- Connects a cabinet's earth wire to the steel core of a transformer.
- Core: the front face of an upright outer leg, 25 mm wide, of bare laminated steel. The tab stays on it for good.
- Wire: ends in a push-on receptacle for a 6.3 x 0.8 mm blade to IEC 61210, 8 mm long with a 1.65 mm detent hole.
- Beside the leg, toward the middle, the coil's former stands 31.5 mm forward of this face. The receptacle must go on by hand from the front and above.
- Push to fit: allow 80 N along the blade.
- The core is varnished and baked after the tab is on.
- 6,000 a year.

The receptacle fixes the blade: 6.3 x 0.8 mm, 8 mm long, with the 1.65 mm hole 4.5 mm from a tapered tip. A tip that tapers in width only is square across the 0.8 mm thickness at its end, and the receptacle can catch on it. So a lead-in is coined across the tip: it takes 0.2 mm off each face over the last 1 mm, and leaves the end 0.4 mm thick. I make the whole tab from 0.8 mm DC01, because steel welds readily to the core. The whole tab is nickel-plated, for contact; a thin layer of nickel does not hinder resistance welding. The blade is masked when the core is varnished.

The foot is 7.5 mm wide and about 10 mm long, well within the 25 mm leg. The arm leans out 50° from the core's face, so a hand reaches it from the front and above, clear of the leg. A push along the blade runs through the bend and into the foot, and hardly bends the arm.

The body is 0.6 mm wider than the blade on each side, and these shoulders stop the receptacle. The arm is 11 mm long, so about 3 mm remain below the blade for the bend. The tab is blanked and pierced in one stroke, then the lead-in is coined and the tab is bent.

The part in FreeCAD (millimetres):

```python
"""Earth tab."""

from math import cos, radians, sin, tan

import FreeCAD as App
import Part
from FreeCAD import Vector

TAB_T, TAB_W, TAB_FOOT_L, TAB_ARM_L, TAB_ANGLE, TAB_BEND_R = 0.8, 7.5, 10.5, 11, 50, 0.8
BLADE_W, BLADE_L, BLADE_TIP, BLADE_HOLE_D, BLADE_HOLE_AT = 6.3, 8, 0.9, 1.65, 4.5
LEAD_IN_L, LEAD_IN_DEPTH = 1, 0.2  # coined across the tip, into each face
TAB_TIP = Vector(0, -TAB_T / 2 - TAB_ARM_L * sin(radians(TAB_ANGLE)), TAB_ARM_L * cos(radians(TAB_ANGLE)))
TAB_LINE = [Vector(0, -TAB_T / 2, -TAB_FOOT_L), Vector(0, -TAB_T / 2, 0), TAB_TIP]


def polygon(*points, z=0):
    corners = [Vector(x, y, z) for x, y in points]
    return Part.Face(Part.makePolygon(corners + corners[:1]))


def bent_section(line, thickness, radius):
    """Section of a strip that follows a middle line, with an inside bend radius."""
    start, corner, end = line
    along_1 = (corner - start).normalize()
    along_2 = (end - corner).normalize()
    half_turn = along_1.getAngle(along_2) / 2
    middle_r = radius + thickness / 2
    inward = (along_2 - along_1).normalize()
    centre = corner + inward * (middle_r / cos(half_turn))
    setback = middle_r * tan(half_turn)
    out_1 = (corner - along_1 * setback - centre).normalize()
    out_2 = (corner + along_2 * setback - centre).normalize()

    def side(offset):
        r = middle_r + offset
        a, b = start + out_1 * offset, centre + out_1 * r
        c, d = centre + out_2 * r, end + out_2 * offset
        edges = [
            Part.LineSegment(a, b).toShape(),
            Part.Arc(b, centre - inward * r, c).toShape(),
            Part.LineSegment(c, d).toShape(),
        ]
        return edges, a, d

    outer, outer_start, outer_end = side(thickness / 2)
    inner, inner_start, inner_end = side(-thickness / 2)
    end_cap = Part.LineSegment(outer_end, inner_end).toShape()
    start_cap = Part.LineSegment(inner_start, outer_start).toShape()
    return Part.Face(Part.Wire(outer + [end_cap] + inner[::-1] + [start_cap]))


section = bent_section(TAB_LINE, TAB_T, TAB_BEND_R)
section.translate(Vector(-TAB_W / 2, 0, 0))
tab = section.extrude(Vector(TAB_W, 0, 0))

blade = polygon((BLADE_W / 2 - BLADE_TIP, 0), (BLADE_W / 2, BLADE_TIP), (BLADE_W / 2, BLADE_L),
                (-BLADE_W / 2, BLADE_L), (-BLADE_W / 2, BLADE_TIP), (BLADE_TIP - BLADE_W / 2, 0),
                z=-TAB_T).extrude(Vector(0, 0, 2 * TAB_T))
blade = blade.cut(Part.makeCylinder(BLADE_HOLE_D / 2, 2 * TAB_T, Vector(0, BLADE_HOLE_AT, -TAB_T)))
# the lead-in's two slopes run on past the blade's faces
tip, root = TAB_T / 2 - LEAD_IN_DEPTH, TAB_T / 2 + LEAD_IN_DEPTH * (BLADE_L / LEAD_IN_L - 1)
slopes = [Vector(-TAB_W, y, z) for y, z in ((0, -tip), (BLADE_L, -root), (BLADE_L, root), (0, tip))]
blade = blade.common(Part.Face(Part.makePolygon(slopes + slopes[:1])).extrude(Vector(2 * TAB_W, 0, 0)))
waste = Part.makeBox(2 * TAB_W, 2 * BLADE_L, 2 * TAB_T, Vector(-TAB_W, -BLADE_L, -TAB_T)).cut(blade)
waste.Placement = App.Placement(TAB_TIP, App.Rotation(Vector(1, 0, 0), TAB_ANGLE - 90))

result = tab.cut(waste).removeSplitter()
Part.show(result)
```
